- Closes a toy drone's battery pack for good; a child must not reach the cell.
- Datum: the tray's rim, on the centreline at the pack's inner end; y toward the outer end.
- Tray: 23 × 72.6 mm outside, 1.4 mm corners, 1 mm rim. Two ribs rise 2 mm above it at y = 17.4 to 18.4, ending 10.4 mm from the centreline.
- The aircraft leaves 6.1 mm above the rim.
- Pouch cell: y = 19 to 71, top 2.8 mm above the rim. It may swell and must not be pressed.
- Charger board: top level with the rim, y = 1.1 to 17.1, on two 1.2 mm pegs at (±8, 15) that rise 1.2 mm above it.
- At y = 0: a power socket at x = 4.6, 8.4 × 4.4 mm, and a micro-USB inlet at x = -5.2, about 8 × 3 mm.
- Charge lamp at (-4.8, 14.7), to be seen from above.
- 200,000 a year.

Screws could be undone and clips prised open, so the lid is welded to the tray by ultrasound. Both are then best made of the same plastic, and ABS welds well. The lid is moulded with a pointed bead, 0.5 mm wide and 0.35 mm high, along the middle of its rim, except at the two sockets; ultrasound melts it first. The model shows the lid as moulded, with the bead: without it the weld would be patchy and might be prised open. Once the bead has melted, the 1 mm rim sits on the tray's rim all round, except at the two sockets, and the tray's two ribs locate it sideways.

The welded lid stands 5.8 mm above the tray's rim, which leaves 0.3 mm in the aircraft. Under its 1 mm roof there are 2 mm free above the cell for swelling.

Two posts come down over the board's pegs and hold the board on its seats, so it needs no screws. Their holes are 1.5 mm deep for pegs that rise 1.2 mm. Notches for the two sockets are open at the rim, so the mould opens straight. A 1.6 mm hole shows the charge lamp. The sides lean 1°, and a 0.6 mm chamfer round the top helps the pack into its tunnel.

The model, in CadQuery:

```python
"""Battery lid. As moulded: the bead under its rim melts in the weld. The tray's rim is then z = 0; the pack's inner end, the brief's y = 0, is at y = -19.6 here."""

import math
import cadquery as cq

THIN = 1  # walls and roof
RIB_DRAFT = 0.5
SHUT_DRAFT = 3  # where steel shuts on steel
PACK_HALF = 11.5
PACK_FRONT = -19.6
PACK_REAR = 53
PACK_H = 13
PACK_SEAM = 7.2  # over its underside
WELD_BEAD = (0.5, 0.35)  # energy director: foot and height
CHARGER_PEGS = ((8, -4.6), (-8, -4.6))
CONTACT_X = 4.6
CONTACT_W = 8.4
CONTACT_H = 4.4
USB_X, USB_W, USB_H = -5.2, 8.4, 3.3  # micro-USB B
CHARGE_LAMP = (-4.8, -4.9)


def tan(degrees):
    return math.tan(math.radians(degrees))


def pack_plan(inset=0):
    """The pack's rounded outline at z = 0, drawn in by the inset."""
    corner = 1.4
    return (
        cq.Workplane("XY", origin=(0, (PACK_FRONT + PACK_REAR) / 2, 0))
        .rect(2 * (PACK_HALF - corner), PACK_REAR - PACK_FRONT - 2 * corner)
        .offset2D(corner - inset)
    )


def pack_form(inset=0):
    return pack_plan(inset).extrude(PACK_H - PACK_SEAM - inset, taper=1)


def pack_port(x, w, h):
    """A notch in the lid for a socket; its sizes hold at its top."""
    root = -1
    spread = 2 * (h - root) * tan(SHUT_DRAFT)
    y0, y1 = PACK_FRONT - 1, PACK_FRONT + 1.6
    return (
        cq.Workplane("XY", origin=(x, (y0 + y1) / 2, root))
        .rect(w + spread, y1 - y0 + spread)
        .extrude(h - root, taper=SHUT_DRAFT)
    )


def weld_bead():
    """The energy director on the lid's rim, which melts into the tray's."""
    foot, high = WELD_BEAD
    return (
        cq.Workplane("XZ", origin=(PACK_HALF - THIN / 2, 0, 0))
        .polyline([(-0.7 * foot, 0.4 * high), (0, -high), (0.7 * foot, 0.4 * high)])  # true to size at z = 0; its flanks run on into the rim
        .close()
        .sweep(pack_plan(THIN / 2))
    )


top = PACK_H - PACK_SEAM
lid = pack_form().faces(">Z").edges().chamfer(0.6)
lid = lid.cut(pack_form(THIN))
lid = lid.union(weld_bead())  # the notches for the sockets then cut it too
lid = lid.cut(pack_port(CONTACT_X, CONTACT_W + 0.1, CONTACT_H + 0.1))
lid = lid.cut(pack_port(USB_X, USB_W - 0.4, USB_H))
lid = lid.cut(cq.Workplane("XY", origin=(*CHARGE_LAMP, top - THIN)).circle(1.6 / 2).extrude(THIN))

# these hold the charger board down
pegs = cq.Workplane("XY").pushPoints(CHARGER_PEGS).circle(3.2 / 2).extrude(top - THIN, taper=-RIB_DRAFT)
peg_holes = cq.Workplane("XY").pushPoints(CHARGER_PEGS).circle(1.3 / 2).extrude(1.5)
lid = lid.union(pegs).cut(peg_holes)

result = lid
```
